Two roller shafts, one above the other, draw a card strip through a music movement, and this part holds their ends away from the handle. With x along the strip, y across it from its centreline and z up from the base's underside, the shafts lie at x 54.5, z 11.5 and 21.1. Their 2.9 mm journals run from y 37.45 to 38.7, behind larger shoulders. The base has a pad at z 4.2 with an M2.5 thread at (45, 31) and another with a 2 mm peg at (59, 30.5). A wheel of 5.6 mm radius turns on the lower shaft at y 29. The pinched card pushes the shafts apart with 12.5 N at this end, and the shafts' end float must be settable to 0.1 mm at assembly. Indoor use, 100,000 a year.

The end float has to be set at assembly, so the bracket must slide along the shafts before it is clamped. Its screw hole and its peg hole are both slots with 0.6 mm of travel in y. The peg slot is only 2.1 mm wide, so the bracket stays located along the strip while it moves.

It is an L of 1.2 mm DC01 steel from a progressive die, nickel plated. The upright is 8.5 mm wide and has two 3.0 mm holes punched as bearings. At 12.5 N each sees 12.5 / (2.9 × 1.2) = 3.6 MPa, so bushes would add cost for nothing.

The foot turns inward, towards the strip's centre, and spreads into two lobes that reach the screw and the peg. Between them it stops at y 30, which leaves the space under the last wheel open.

The model, in OpenSCAD:

```openscad
// Far bracket.

$fn = 96;

function polar(r, angle, centre = [0, 0]) = centre + r * [cos(angle), sin(angle)];

LANE = 2;
NOTES = [93, 91, each [89:-1:69], 67, 65, 64, 62, 60, 55, 53]; // MIDI, A6 to F3 from the crank side
HALF_SPAN = LANE * len(NOTES) / 2;
FINE = 0.4;
ROLLER_TEETH = 28;
FEED_TEETH = 20;
STAR = [54.5, 11.5];
ROLLER = polar(FINE * (FEED_TEETH + ROLLER_TEETH) / 2, 90, STAR);
BRACKET_T = 1.2;
BRACKET_R = 0.6;
BRACKET_TOP = 25.6;
POST_X = 49.8;
FAR_Y = 37.5;
FAR_PEG = [59, 30.5];
FAR_SCREW = [45, 31];
FAR_SET = 0.6; // slots in the far bracket set the shafts' end float
PEG_D = 2;
SCREW_HOLE = 2.7;
PAD_Z = 4.2;
BEARING_D = 3;

t = BRACKET_T;
r = BRACKET_R;
left = POST_X;
right = 58.3;
heel = FAR_Y - r;
foot = PAD_Z + t + r;
top = BRACKET_TOP - 0.8;
eps = 0.01;

corners = [
    [left, heel, 0], [left, 35, 1], [42, 35, 2.5], [42, 27.8, 2.5],
    [49, 27.8, 2], [51, HALF_SPAN, 2], [55.5, HALF_SPAN, 0.5], [56, 27.3, 2.4],
    [62.5, 27.3, 3.3], [62.5, 33.5, 3.3], [right, 35, 1], [right, heel, 0]
];

function unit(v) = v / norm(v);

// Arc of the given radius that rounds corner p between its neighbours a and b
function corner_arc(a, p, b, radius) =
    let (
        u = unit(a - p),
        v = unit(b - p),
        half = acos(u * v) / 2,
        centre = p + unit(u + v) * radius / sin(half),
        first = p + u * radius / tan(half) - centre,
        start = atan2(first.y, first.x),
        turn = sign(cross(v, u)) * (180 - 2 * half),
        steps = ceil($fn * abs(turn) / 360)
    )
    [for (i = [0:steps]) polar(radius, start + turn * i / steps, centre)];

// Polygon from [x, y, radius] corners
module rounded_polygon(corners) {
    n = len(corners);
    xy = [for (c = corners) [c.x, c.y]];
    polygon([
        for (i = [0:n - 1])
            each corners[i].z > 0
                ? corner_arc(xy[(i + n - 1) % n], xy[i], xy[(i + 1) % n], corners[i].z)
                : [xy[i]]
    ]);
}

module slot(centre, d) {
    translate(centre)
        hull()
            for (y = [-1, 1] * FAR_SET / 2)
                translate([0, y]) circle(d = d);
}

// Foot, with a lobe for the screw and a bay under the last star wheel
module bracket() {
    translate([0, 0, PAD_Z])
        linear_extrude(t)
            difference() {
                rounded_polygon(corners);
                slot(FAR_SCREW, SCREW_HOLE);
                slot(FAR_PEG, PEG_D + 0.1);
            }
}

// Bend from the foot to the upright, with ends that reach into both
module bend() {
    step = 90 / ceil($fn / 4);
    translate([left, 0, 0])
        rotate([90, 0, 90])
            linear_extrude(right - left)
                polygon([
                    [heel - eps, PAD_Z],
                    for (i = [0:ceil($fn / 4)]) polar(t + r, -90 + i * step, [heel, foot]),
                    [FAR_Y + t, foot + eps],
                    [FAR_Y, foot + eps],
                    for (i = [0:ceil($fn / 4)]) polar(r, -i * step, [heel, foot]),
                    [heel - eps, PAD_Z + t]
                ]);
}

// Upright, with the bearing holes
module upright() {
    translate([0, FAR_Y + t, 0])
        rotate([90, 0, 0])
            linear_extrude(t)
                difference() {
                    rounded_polygon([[left, foot, 0], [right, foot, 0], [right, top, 1.5], [left, top, 1.5]]);
                    for (p = [STAR, ROLLER])
                        translate(p) circle(d = BEARING_D);
                }
}

union() {
    bracket();
    bend();
    upright();
}
```
